- A child joins two bare lead ends in a metal eyelet by pushing this piece in, and pulls it out again to swap them. No tools.
- Eyelet: bore 3.0 mm, flange 6 mm across, about 6.6 mm deep. Datum: the flange's face, on the bore's axis.
- Leads: two of 28 AWG, bare ends about 0.4 mm thick, arriving across the flange.
- A 66 mm drink can stands in front. Its axis is 35.4 mm from the flange's face and 16.5 mm to one side, and nothing may touch it. The can is fitted after the caps, and comes out before one is pulled.
- Current 0.35 A at most; the toy shakes as it walks.
- Fingers of an eight-year-old: aim for about 25 N in and out.
- Needed: 300,000 a year.

The cap has to press wires against metal and still come out by hand, so only small features grip. The stem is 2.6 mm at the head and tapers at 1.5° a side, which leaves 0.2 to 0.35 mm beside it, so the strands of the 0.4 mm wires are squeezed flat. Three ribs measure 3.04 mm over their crests in the 3.0 mm bore. Each runs out in a long point as a lead-in. The 25 N is an estimate to be tested.

Three feet hold the head 0.5 mm off the flange, so the bare ends pass under it without being cut.

The head is 7.5 mm across and 3.6 high, with ten flutes for the fingers. With the feet it stands 4.1 mm above the flange. The can's wall is about 1 mm away at the head's nearest edge, so it just clears.

It is moulded in clear ABS, parted under the head. The head is hollowed from the top so that it doesn't sink.

The model, in OpenSCAD:

```openscad
/* Terminal cap. z = 0 is the head's underside. The leads' bare ends pass between its feet, and the tapered stem wedges them in the eyelet between its ribs. */

$fn = 96;
eps = 0.01;

DRAFT = 1;  // bosses and pegs
WALL = 1.3;
CAP_GRIP = 0.04;
GRIP_RIB_R = 0.3;  // the cap grips by such ribs only, so that a child can push it in and pull it out
ROOT_R = 0.4;
EYELET_D = 4;
EYELET_T = 0.5;
EYELET_FLANGE_D = 6;
CAP_D = 7.5;
CAP_H = 3.6;
CAP_STEM_L = 5.5;
CAP_FLUTES = 10;
// room for the bare ends under the head and beside the stem
CAP_FOOT_H = 0.5;
CAP_WIRE_GAP = 0.2;
CAP_TAPER = 1.5;
CAP_RIB_L = 3;

eyelet_bore = EYELET_D - 2 * EYELET_T;
stem_r = eyelet_bore / 2 - CAP_WIRE_GAP;
pocket_r = (CAP_D - 2.8) / 2;

function unit(v) = v / norm(v);

// Arc of radius r that rounds the corner b between a and c.
function fillet(a, b, c, r) =
    let (
        u = unit(a - b),
        v = unit(c - b),
        half = acos(u * v) / 2,
        centre = b + unit(u + v) * r / sin(half),
        from = b + u * r / tan(half) - centre,
        start = atan2(from[1], from[0]),
        sweep = sign(cross(b - a, c - b)) * (180 - 2 * half),
        steps = $fn / 4
    )
    [for (i = [0 : steps])
        let (angle = start + sweep * i / steps)
        centre + r * [cos(angle), sin(angle)]];

// Round boss or cored hole along z, of diameter d at the root and narrower at the tip.
// It starts eps behind its root.
module post(d, root, tip, draft = DRAFT) {
    length = abs(tip - root);
    translate([0, 0, root])
        rotate([tip > root ? 0 : 180, 0, 0])
            translate([0, 0, -eps])
                cylinder(h = length + eps,
                         r1 = d / 2 + eps * tan(draft),
                         r2 = d / 2 - length * tan(draft));
}

// Evenly spaced copies about the z axis.
module circle_of(radius, count, start) {
    for (i = [0 : count - 1])
        rotate([0, 0, start + i * 360 / count])
            translate([radius, 0, 0])
                children();
}

// Round rib down along z, which runs out in a long point as its lead-in.
module grip_rib(length) {
    lead = 1.2;
    rotate_extrude()
        polygon([
            [0, -length - lead],
            [GRIP_RIB_R - lead * tan(12), -length - lead],
            [GRIP_RIB_R, -length],
            [GRIP_RIB_R, eps],
            [0, eps]
        ]);
}

// Stem and hollow head, turned about z.
module body() {
    stem_axis = [0, -CAP_STEM_L];
    stem_tip = [stem_r - CAP_STEM_L * tan(CAP_TAPER), -CAP_STEM_L];
    stem_root = [stem_r, 0];
    head_bottom = [CAP_D / 2, 0];
    head_top = [CAP_D / 2 - CAP_H * tan(DRAFT), CAP_H];
    pocket_top = [pocket_r, CAP_H];
    pocket_floor = [pocket_r - (CAP_H - WALL) * tan(2), WALL];
    pocket_axis = [0, WALL];

    rotate_extrude()
        polygon(concat(
            [stem_axis],
            fillet(stem_axis, stem_tip, stem_root, 0.6),
            fillet(stem_tip, stem_root, head_bottom, ROOT_R),
            [head_bottom],
            fillet(head_bottom, head_top, pocket_top, 0.5),
            [pocket_top],
            fillet(pocket_top, pocket_floor, pocket_axis, ROOT_R),
            [pocket_axis]
        ));
}

module cap() {
    difference() {
        body();
        circle_of(CAP_D / 2 + 0.3, CAP_FLUTES, 180 / CAP_FLUTES)
            post(1.4, CAP_H, 1);
    }
    circle_of((eyelet_bore + CAP_GRIP) / 2 - GRIP_RIB_R, 3, 30)
        grip_rib(CAP_RIB_L);
    circle_of(EYELET_FLANGE_D / 2 - EYELET_T, 3, 30)
        post(1.2, 0, -CAP_FOOT_H, draft = 10);
}

cap();
```
